Two axes of a take-out robot each need a wheel that moves a 32 mm wide HTD belt of 5 mm pitch by about 160 mm a turn, with up to 1,063 N of belt pull and 1,125 rpm. It sits on a 20 mm gearbox shaft that ends 40 mm from the gearbox's face, with a 6 × 6 × 28 mm key from 8 to 36 mm that stands 12.5 mm from the axis; a flanged collar fills the shaft up to 13 mm, the belt's middle runs at 30.5 mm, and a 56 mm washer, drawn up by a screw in the shaft's end, guides the belt's other edge. At two in each robot, 600 are needed a year.

32 teeth × 5 mm give the 160 mm a turn. The outside diameter is 49.8 mm, because the belt's pitch line runs outside the pulley's surface.

The collar and washer already guide the belt, so the pulley needs no flanges of its own. It stays a plain cylinder: turned from 6061-T6, its 32 grooves milled straight through, 3.2 mm wide and 2.2 mm deep. Plain slots would meet the outside in sharp edges, which would cut into the belt at the roots of its teeth. So these edges are rounded to 0.4 mm, as a form cutter for HTD 5M leaves them. Aluminium keeps the inertia low on an axis that starts and stops all day.

The length is 35 mm, from the collar at 13 mm to 48 mm. That centres it on the belt and leaves 1.5 mm at each edge. It ends 8 mm past the shaft, so the washer clamps the pulley and not the shaft's tip.

The torque is 1,063 × 0.0255 = 27 N·m. The key's straight part bears over 20 mm in the pulley: 2,700 / (20 × 2.5) = 54 MPa, well under the alloy's yield of 240 MPa.

CAD program (CadQuery, mm):

```python
"""Pulley. z = 0 is the gearbox's face and the shaft points toward -z, so distances from that face are negative here."""

import math

import cadquery as cq

LEAD_IN = 0.5
SHAFT_D = 20
KEY = (6, 28)
WHEEL_END = 48
KEYWAY_TOP = 12.8
PULLEY_TEETH = 32
PULLEY_D, GROOVE_R, GROOVE_DEPTH = 49.8, 1.6, 2.2
GROOVE_EDGE = 0.4  # radius where the grooves meet the outside, to spare the roots of the belt's teeth
PULLEY_FACE = 35
PULLEY_TOP = WHEEL_END - PULLEY_FACE


def wheel_bore_profile(low, top):
    return [
        (SHAFT_D / 2 + LEAD_IN, top),
        (SHAFT_D / 2, top - LEAD_IN),
        (SHAFT_D / 2, low + LEAD_IN),
        (SHAFT_D / 2 + LEAD_IN, low),
    ]


def wheel_bore(low, top):
    bore = (
        cq.Workplane("XZ")
        .polyline([(0, top), *wheel_bore_profile(low, top), (0, low)])
        .close()
        .revolve(360, (0, 0), (0, 1))
    )
    keyway = cq.Workplane("XY", origin=(0, 0, low)).box(
        KEYWAY_TOP, KEY[0], top - low, centered=(False, True, False)
    )
    return bore.union(keyway)


base = cq.Workplane("XY", origin=(0, 0, -WHEEL_END))

grooves = (
    base.polarArray(PULLEY_D / 2 - GROOVE_DEPTH + GROOVE_R + 1, 0, 360, PULLEY_TEETH)
    .slot2D(2 + 2 * GROOVE_R, 2 * GROOVE_R)
    .extrude(PULLEY_FACE)
)

pulley = (
    base.circle(PULLEY_D / 2)
    .extrude(PULLEY_FACE)
    .cut(grooves)
    .edges("|Z")
    .filter(lambda e: math.hypot(e.Center().x, e.Center().y) > PULLEY_D / 2 - GROOVE_EDGE)
    .fillet(GROOVE_EDGE)
    .cut(wheel_bore(-WHEEL_END, -PULLEY_TOP))
)

result = pulley
```
